A telescopic leg's Ø200 mm rod leaves its barrel through this part, which must guide the rod, hold its grease and keep dirt out. Measure heights from the barrel's end face, upward positive. The barrel has a 240.5 mm bore, six M10 threads on a 280 mm circle at 30° and every 60° on, and a hole for an Ø8 mm dowel on the same circle at 15°. Two bronze bushes, 214.85 mm outside and 50 mm long, are fixed with retaining compound and carry the rod, and a wiper of 200 × 212 × 10 mm closes the top. A sheet cone rests at 115 mm, held by four M5 screws on a 228 mm circle, the first at 45°. Its inside widens from Ø252 mm there to Ø336 mm at −5 mm, with a grease port at 45 mm and 0°. Side load is about 10 kN at full extension. Twelve are needed a year.

The bushes set the bore and the cone sets the outside, so this is a turned sleeve with a flange, cut from thick S355 tube. A 10 mm spigot of Ø240.35 mm centres it in the barrel. The Ø298 × 25 mm flange takes the six screws and clears the cone.

The 215 mm bore is 110 mm deep, so the two bushes leave a 10 mm grease chamber between them. The M8 nipple thread enters at 45 mm, at the middle of that chamber and in line with the port. Over both bushes the side load gives 10,000 / (2 × 50 × 200) = 0.5 MPa, which is light for bronze.

Above the bushes the bore narrows to 203 mm. That leaves a shoulder for the upper bush and 1.5 mm round the rod. The wiper has its own Ø212 mm seat at the top. The wall there is 16 mm thick, enough for the cone's M5 threads. A reamed hole holds the dowel.

The model, in FreeCAD:

```python
"""Gland."""

import math
import FreeCAD as App
import Part
from FreeCAD import Vector


class Bolts:
    """A circle of screws."""

    def __init__(self, pcd, count, m, start=30):
        self.pcd, self.count, self.m, self.start = pcd, count, m, start

    @property
    def spots(self):
        return [polar(self.pcd / 2, self.start + 360 * k / self.count) for k in range(self.count)]


def polar(radius, angle):
    return radius * math.cos(math.radians(angle)), radius * math.sin(math.radians(angle))


UP, DOWN = Vector(0, 0, 1), Vector(0, 0, -1)
PITCH = {3: 0.5, 4: 0.7, 5: 0.8, 6: 1, 8: 1.25, 10: 1.5, 12: 1.75, 16: 2}
CLEAR = {3: 3.4, 4: 4.5, 5: 5.5, 6: 6.6, 8: 9, 10: 11, 12: 13.5, 16: 17.5, 20: 22}
POINT = 0.3  # a drill's point, in diameters
WIDE_PLAY = 0.15
LEAD_IN = 1  # chamfer of the spigot, the bushes' bore and the outer edges
NIPPLE_M = 8
DOWEL_D = 8
DOWEL_L = 16
DOWEL_DEPTH = DOWEL_L / 2 + 1
FLANGE_D = 298
BARREL_BORE = 240.5
BARREL_BOLTS = Bolts(280, 6, 10, 0)
GLAND_BOLTS = Bolts(BARREL_BOLTS.pcd, BARREL_BOLTS.count, BARREL_BOLTS.m, start=30)
BARREL_DOWEL = [polar(BARREL_BOLTS.pcd / 2, 15)]
GLAND_SPIGOT, GLAND_T, GLAND_D, GLAND_H = 10, 25, 244, 115
BUSH_D = 215
BUSH_L = 50
BUSH_GAP = 10
BUSH_FEED = BUSH_L + BUSH_GAP / 2 - GLAND_SPIGOT
WIPER_D, WIPER_H = 212, 10
CONE_BOLTS = Bolts(228, 4, 5, 45)
CONE_THREAD = 12
ROD_D = 200


def half_section(*points):
    """The face that a turned piece is revolved from: corners (diameter, z), or (diameter, z, chamfer)."""
    flat = [Vector(p[0] / 2, 0, p[1]) for p in points]
    outline = []
    for k, point in enumerate(points):
        if len(point) == 2:
            outline.append(flat[k])
            continue
        for other in (flat[k - 1], flat[(k + 1) % len(flat)]):
            outline.append(flat[k] + (other - flat[k]).normalize() * point[2])
    return Part.Face(Part.makePolygon(outline + [outline[0]]))


def bore(d, depth, place, into):
    return [Part.makeCylinder(d / 2, depth, place, into)]


def drilled(d, depth, place, into):
    """A blind hole that ends in the drill's point."""
    return bore(d, depth, place, into) + [Part.makeCone(d / 2, 0, POINT * d, place + into * depth, into)]


def tapped(m, depth, place, into):
    """A blind thread, drilled three pitches deeper."""
    pitch = PITCH[m]
    return bore(m, depth, place, into) + drilled(round(m - pitch + 0.01, 1), depth + 3 * pitch, place, into)


def reamed(d, depth, place, into):
    """A blind dowel hole, drilled 0.2 under and 2 deeper."""
    return bore(d, depth, place, into) + drilled(round(d) - 0.2, depth + 2, place, into)


d, seat, free = BARREL_BORE - WIDE_PLAY, 2 * BUSH_L + BUSH_GAP - GLAND_SPIGOT, ROD_D + 3
section = half_section((BUSH_D, -GLAND_SPIGOT, LEAD_IN), (d, -GLAND_SPIGOT, LEAD_IN), (d, 0), (FLANGE_D, 0, LEAD_IN), (FLANGE_D, GLAND_T, LEAD_IN),
                       (GLAND_D, GLAND_T),
                       (GLAND_D, GLAND_H, LEAD_IN), (WIPER_D, GLAND_H, 0.5), (WIPER_D, GLAND_H - WIPER_H), (free, GLAND_H - WIPER_H), (free, seat),
                       (BUSH_D, seat))
part = section.revolve(Vector(0, 0, 0), UP, 360)

holes = []
for x, y in GLAND_BOLTS.spots:
    holes += bore(CLEAR[GLAND_BOLTS.m], GLAND_T, Vector(x, y, 0), UP)
holes += bore(NIPPLE_M, (GLAND_D - ROD_D) / 2, Vector(GLAND_D / 2, 0, BUSH_FEED), Vector(-1, 0, 0))
for x, y in BARREL_DOWEL:
    holes += reamed(DOWEL_D, DOWEL_DEPTH, Vector(x, y, 0), UP)
for x, y in CONE_BOLTS.spots:
    holes += tapped(CONE_BOLTS.m, CONE_THREAD, Vector(x, y, GLAND_H), DOWN)

result = part.cut(holes).removeSplitter()
Part.show(result)
```
